Under a toy puppy's plush head sits a hard skull in two halves, of which this is the left. The datum is on the axis of the body's upright neck, 51 mm across, level with a 3.8 mm hole in the neck's left side. The eye's 4.8 mm stem meets the skull 20.2 mm ahead, 12.3 mm up and 19.3 mm left, facing 34° outward and 10° up, with a 9 mm washer behind it; the nose's 4 mm square neck lies in the middle plane, slopes 12° down to the rear and meets the skull 44.8 mm ahead and 1.7 mm up, and has to be trapped there. Eye and nose must each stand a 90 N pull. A squeaker tower, 32 mm wide, fills the inside from 18 mm ahead to 19 mm behind and 16 mm up, and must be heard. The plush leaves room for 49 mm ahead, 43 mm behind, 48 mm up and 39 mm to the side. 200,000 a year, dropped often.

Drops call for a shell that gives and springs back, so it is PP with a 1 mm wall, domed for stiffness. It reaches 45.5 mm ahead, 38.5 mm back and 44 mm up, which leaves room for padding at the muzzle.

Where the eye sits, the dome is drawn flat, so the eye bears squarely. The stem's hole is a slot cut along the mould's draw, because a hole square to the flat would need a slide. The slot slants through the wall, though: inside, its front end lies up to 5.1 mm from the stem's axis, 0.6 mm past the rim of a 9 mm washer, which would bear on nothing there. So the eye's designer is asked for a washer 12 mm across, with the same hole. It bears all round, by 0.9 mm at the slot's front end, lies wholly on the flat and clears the squeaker tower.

Half of a square opening at the parting closes round the nose's neck. The two halves trap it without a screw.

A 51.4 mm opening goes round the neck, and a 3.5 mm peg enters the neck's hole, so the head can neither lift nor turn. Two sunk wells take screws across to the other half. Three slots in the side, about 26 × 7 mm at the skin, let the bark out. How the thin wall takes 90 N round the eye is to be tested.

The model, in CadQuery:

```python
"""Left head shell. X runs back, Y up and Z to the left; the brief's datum lies at (-26.5, 113, 0)."""

import math
import cadquery as cq

LEFT, RIGHT = 1, -1


def polar(origin, length, angle):
    return (origin[0] + length * math.cos(math.radians(angle)), origin[1] + length * math.sin(math.radians(angle)))


def spine(*rows):
    """Ribs of a symmetric shape: two points of its profile, half its width, and how full it is at each point (2: round)."""
    return tuple((*r, *r, 0, 0, 2, 2) if len(r) == 2 else (*r[:4], -r[4], r[4], *r[5:]) for r in rows)


CLOTH = 0.5
EYE = (-50, 126, 21.5)
EYE_YAW = 34
EYE_PITCH = 10
EYE_SKIRT = 3.5
STEM_D = 4.8
EYE_SEAT = EYE_SKIRT + CLOTH  # the skirt pins the fur to the shell
EYE_WAY = cq.Vector(-math.cos(math.radians(EYE_YAW)), math.tan(math.radians(EYE_PITCH)), math.sin(math.radians(EYE_YAW))).normalized()
EYE_PAD = cq.Vector(*EYE) - EYE_WAY * EYE_SEAT
NOSE, NOSE_TILT, NOSE_SEAT = (-75.2, 115.5), 12, 3
NOSE_NECK = 4
SHELL_WALL = 1
DRAFT = 1
LEAN = 0.03
HEAD_SHELL = spine((-72, 115), (-68.5, 121.5, -70.5, 107.5, 10, 2.2, 2.4), (-61, 123, -62, 103.5, 17, 2, 2.8), (-53, 128, -53, 103, 24, 1.8, 2.8),
                   (-48, 140, -45, 102, 29, 2, 2.8), (-41, 152, -36, 101, 32, 2.2, 2.8), (-28, 157, -26, 101, 33, 2.4, 2.8),
                   (-9, 154, -12, 101, 32, 2.4, 2.6), (6, 142, 2, 107, 23, 2.2, 2.2), (12, 124))
SHELL_FLATS = ((EYE_PAD, EYE_WAY, 13.5, 6),)  # inside, it seats the eye's washer, 12 across
SHELL_NECK = -26.5
SHELL_NECK_D = 51
NECK_PEG, NECK_PEG_D = (SHELL_NECK, 113), 3.5
HEAD_VENTS, HEAD_VENT = [(-20, z) for z in (145, 134, 123)], (28, 9)  # they let the bark out
HEAD_WELLS = ((-59, 112), (0, 127))
SHUT_OFF = 3
SHELL_REACH = 38
CLEAR_D = 2.5
WELL_D = 4.8
WELL_FLOOR = 1.6


def blend(ribs, fine):
    """Ribs at closer steps, on a smooth curve through the given ones; the first and the last close to a point."""
    count, slopes = len(ribs), [[0] * 8 for _ in ribs]
    for end, near, way in ((0, ribs[1], 0.575), (-1, ribs[-2], -0.575)):
        u, v, w = way * (near[0] - near[2]), way * (near[1] - near[3]), way * (near[5] - near[4])
        slopes[end] = [u, v, -u, -v, -w, w, 0, 0]
    for _ in range(20):
        for k in range(1, count - 1):
            slopes[k] = [(3 * (b - a) - p - q) / 4 for a, b, p, q in zip(ribs[k - 1], ribs[k + 1], slopes[k - 1], slopes[k + 1])]
    steps = [(k, i / fine) for k in range(count - 1) for i in range(fine)] + [(count - 2, 1)]
    return [[(1 + 2 * t) * (1 - t) ** 2 * a + t * (1 - t) ** 2 * p + t * t * (3 - 2 * t) * b + t * t * (t - 1) * q
             for a, b, p, q in zip(ribs[k], ribs[k + 1], slopes[k], slopes[k + 1])] for k, t in steps]


def section(rib, count, lean):
    """Points round one rib, from its first point over the +Z side to its second, and back."""
    a, b, points = cq.Vector(rib[0], rib[1], 0), cq.Vector(rib[2], rib[3], 0), []
    for k in range(count):
        c, s = math.cos(2 * math.pi * k / count), math.sin(2 * math.pi * k / count)
        n = (rib[6] * (1 + c) + rib[7] * (1 - c)) / 2
        r = (abs(c) ** n + abs(s) ** n) ** (-1 / n)
        along, across = c * r * (1 - lean * abs(s * r)), s * r
        points.append(b + (a - b) * ((1 + along) / 2) + cq.Vector(0, 0, (rib[4] + rib[5] + (rib[5] - rib[4]) * across) / 2))
    return points


def flattened(point, flats):
    """The point, drawn toward each flat (centre, normal, radius, sharpness of its edge) and its mirror image where it lies near them."""
    moved = point
    for at, way, radius, edge in flats:
        for side in (LEFT, RIGHT):
            normal, off = cq.Vector(way.x, way.y, side * way.z), point - cq.Vector(at.x, at.y, side * at.z)
            height = off.dot(normal)
            moved = moved - normal * (height * math.exp(-((off - normal * height).Length / radius) ** edge - (height / 22) ** 6))
    return moved


def point_wire(at):
    """A wire shrunk to a point, for the end of a loft: the apex of a cone."""
    cone = cq.Solid.makeCone(1, 0, 1, at - cq.Vector(0, 0, 1))
    apex = cq.Workplane(obj=cone).vertices(">Z").val()
    return cq.Wire.assembleEdges([next(e for e in apex.ancestors(cone, "Edge") if len(e.Vertices()) == 1)])


def shell_body(ribs, flats, inset):
    """The +Z half of a smooth solid lofted through ribs, or what lies inset under its skin."""
    count, fine = 64, 4
    rings = [[flattened(p, flats) for p in section(rib, count, LEAN)] for rib in blend(ribs, fine)]

    def normal(i, k):
        return (rings[i][(k + 1) % count] - rings[i][k - 1]).cross(rings[i + 1][k] - rings[i - 1][k]).normalized()

    mid = len(rings) // 2
    step = inset * math.copysign(1, normal(mid, 0).dot(rings[mid][count // 2] - rings[mid][0]))
    tips = []
    for end, i in ((0, 1), (-1, len(rings) - 2)):
        way = sum((normal(i, k) for k in range(count)), cq.Vector(0, 0, 0)).normalized()
        tips.append(point_wire(rings[end][0] + way * step))
    wires = []
    for i in range(1, len(rings) - 1):
        points = [rings[i][k] + normal(i, k) * step for k in range(count // 2 + 1)]
        rise, draw = cq.Vector(0, 0, points[1].z), (points[-1] - points[0]).normalized() * (LEAN * points[1].z)
        curve = cq.Edge.makeSpline(points, tangents=[rise + draw, draw - rise], parameters=list(range(len(points))), scale=False)
        wires.append(cq.Wire.assembleEdges([curve]))
    skin = cq.Solid.makeLoft([tips[0], *wires, tips[1]]).Faces()[0]
    parting = cq.Face.makeFromWires(cq.Wire.assembleEdges([e for e in skin.Edges() if e.Length() > 1]))
    return cq.Workplane(obj=cq.Solid.makeSolid(cq.Shell.makeShell([skin, parting])))


def post(at, d, root, tip, draft=DRAFT):
    """A drafted boss or core pin along Z, d across at its tip."""
    length = abs(tip - root)
    return cq.Solid.makeCone(d / 2 + length * math.tan(math.radians(draft)), d / 2, length, cq.Vector(*at, root), cq.Vector(0, 0, tip - root))


# Wells at the parting: the screws go in from the left and bite in the right half.
bosses = [post(at, WELL_D + 2 * SHELL_WALL, SHELL_REACH, 0, 0.5) for at in HEAD_WELLS]
bosses.append(post(NECK_PEG, NECK_PEG_D, SHELL_REACH, SHELL_NECK_D / 2 - 2.5))
pins = [pin for at in HEAD_WELLS for pin in (post(at, WELL_D, SHELL_REACH, WELL_FLOOR, 0.5), post(at, CLEAR_D, WELL_FLOOR, 0, 0.5))]

neck = (
    cq.Workplane(cq.Plane((SHELL_NECK, 94, 0), (0, 0, -1), (0, 1, 0)))
    .circle((SHELL_NECK_D + 0.4) / 2)
    .extrude(NECK_PEG[1] - 97)
)
nose_slot = (
    cq.Workplane(cq.Plane((*polar(NOSE, NOSE_SEAT + 1, -NOSE_TILT), 0), (*polar((0, 0), 1, -NOSE_TILT), 0), (0, 0, 1)))
    .rect(4, NOSE_NECK + 0.15)
    .extrude(NOSE_NECK / 2 + 0.1, taper=DRAFT)
)
stem = EYE_PAD - EYE_WAY * (SHELL_WALL / 2)
eye_hole = (
    cq.Workplane("XY", origin=(stem.x, stem.y, stem.z - 5))
    .slot2D(STEM_D + 1, STEM_D - 0.3, 90)
    .extrude(10, taper=SHUT_OFF)
)
vent = cq.Sketch().rect(*HEAD_VENT).vertices().fillet(2.2)
vents = [cq.Workplane("XY", origin=(*at, 12)).placeSketch(vent).extrude(36 - 12, taper=SHUT_OFF) for at in HEAD_VENTS]
openings = [neck, nose_slot, eye_hole, *vents]

cavity = shell_body(HEAD_SHELL, SHELL_FLATS, SHELL_WALL)
for boss in bosses:
    cavity = cavity.cut(boss)

half = shell_body(HEAD_SHELL, SHELL_FLATS, 0).cut(cavity)
for piece in pins + openings:
    half = half.cut(piece)

result = half
```
